Two posts on top of a spray tank carry the hinge of its filler lid.

Measured from the post's seat, directly below the hinge axis, with x pointing away from the lid:

- Two M4 screws hold the post down, at x = 3, y = ±18 mm. They turn into rubber well nuts in the tank's 3 mm polyethylene top, and the nuts' flanges keep the post 1 mm off the tank. Behind the post the top is flat as far as x = 50 mm.
- The hinge axis runs along y at a height of 27 mm. A grooved steel pin, 4 × 20 mm, must sit tight in the post.
- The lid's two ears stand 12.4 mm apart, either side of the post, and turn on the pin.
- The shut lid's edge is 10 mm from the axis and reaches from 6 mm below it to 17 mm above. Its side leans inward by 2°.
- The open lid must come to rest at 115°.
- Someone may lean on the open lid with 50 N, 174 mm from the axis.
- Pesticide and sun. 800 a year.

The post is also the lid's stop, which saves a separate part. It is a 12 mm wide upright on a foot 48 × 46 mm and 5 mm thick, milled from an acetal block. Acetal resists the liquid and grips a pressed pin. It must be a black, UV-stabilised grade, for plain acetal chalks and cracks in the sun. At 800 a year so simple a block needs no mould.

On the lid's side the top corner is rounded at 6 mm about the hinge axis, so the lid's edge passes with 4 mm to spare. The back corner stays square, 12 mm behind the axis and 6 mm above it. At 115° the lid's leaning side comes to rest on exactly that corner.

Leaning on the lid gives 50 × 0.174 = 8.7 N m. The corner reacts about 8.7 mm along the lid's side from the axis, so the two posts share roughly 1,000 N. Each pin then presses on 4 × 12 mm with 10 MPa.

The foot reaches back to x = 40 mm and stands on the tank there with a lip 1 mm deep. A foot no longer than the upright would hang 1 mm above the tank and tip about the rims of the nuts' 11 mm flanges, only 5.5 mm behind the four screws. About these rims the 50 N has a lever of 195 mm, which gives 9.7 N m: 9.7 / (4 × 0.0055) = 440 N each, more than a rubber nut in a plastic wall can be trusted to hold. About the lip's back edge the lever is 183 mm, which gives 9.1 N m, and the screws are 37 mm away: 9.1 / (4 × 0.037) = about 60 N each.

Each lip presses on the tank with about 130 N, 28 mm behind the upright. If only the upright's 12 mm width of the foot carried this, it would see 130 × 28 / (12 × 5² / 6) = 73 MPa, above acetal's yield of about 65 MPa. So a web as wide as the upright slopes from 20 mm up its back to the foot's end, and the stress stays near 6 MPa. The web lies well below the open lid.

The pin's hole is 3.9 mm, a tenth under the pin.

The part in OpenSCAD (millimetres):

```openscad
// Hinge post. The open lid leans on its back corner.

$fn = 96;
eps = 0.01;

TANK_TOP = 131;
LID_PIN_Z = 159;
LID_POST_W = 12;
POST_SCREW_Y = 18;

POST_SCREW_X = 3;
POST_SCREW_D = 4.5;
LID_EAR_R = 6;
LID_PIN_D = 4;
WELL_NUT_FLANGE = 1;
POST_FOOT_T = 5;
POST_Z = TANK_TOP + WELL_NUT_FLANGE;
POST_FOOT_L = 2 * POST_SCREW_Y + 12;
// the lip stands on the tank, and the web keeps the foot from bending
POST_FOOT_BACK = 40;
POST_LIP_W = 6;
POST_WEB_H = 20;
POST_WEB_R = 3;

pin_z = LID_PIN_Z - POST_Z;
top = pin_z + LID_EAR_R;

// A box between limits.
module block(x0, x1, y0, y1, z0, z1) {
    translate([x0, y0, z0])
        cube([x1 - x0, y1 - y0, z1 - z0]);
}

// Side view of the post and its web, with x along the foot and y up.
module post_profile() {
    offset(r = -POST_WEB_R) offset(delta = POST_WEB_R)
        polygon([
            [-LID_EAR_R, 0],
            [POST_FOOT_BACK, 0],
            [POST_FOOT_BACK, POST_FOOT_T],
            [2 * POST_SCREW_X + LID_EAR_R, POST_WEB_H],
            [2 * POST_SCREW_X + LID_EAR_R, top],
            for (a = [90 : 360 / $fn : 180])
                [LID_EAR_R * cos(a), pin_z + LID_EAR_R * sin(a)]
        ]);
}

module hinge_post_holes() {
    for (y = [-POST_SCREW_Y, POST_SCREW_Y])
        translate([POST_SCREW_X, y, -eps])
            cylinder(d = POST_SCREW_D, h = POST_FOOT_T + 2 * eps);

    translate([0, 0, pin_z])
        rotate([90, 0, 0])
            cylinder(d = LID_PIN_D - 0.1, h = LID_POST_W + 2 * eps, center = true);
}

difference() {
    union() {
        block(-LID_EAR_R, POST_FOOT_BACK, -POST_FOOT_L / 2, POST_FOOT_L / 2, 0, POST_FOOT_T);
        block(POST_FOOT_BACK - POST_LIP_W, POST_FOOT_BACK, -POST_FOOT_L / 2, POST_FOOT_L / 2, -WELL_NUT_FLANGE, POST_FOOT_T);
        rotate([90, 0, 0])
            linear_extrude(height = LID_POST_W, center = true)
                post_profile();
    }
    hinge_post_holes();
}
```
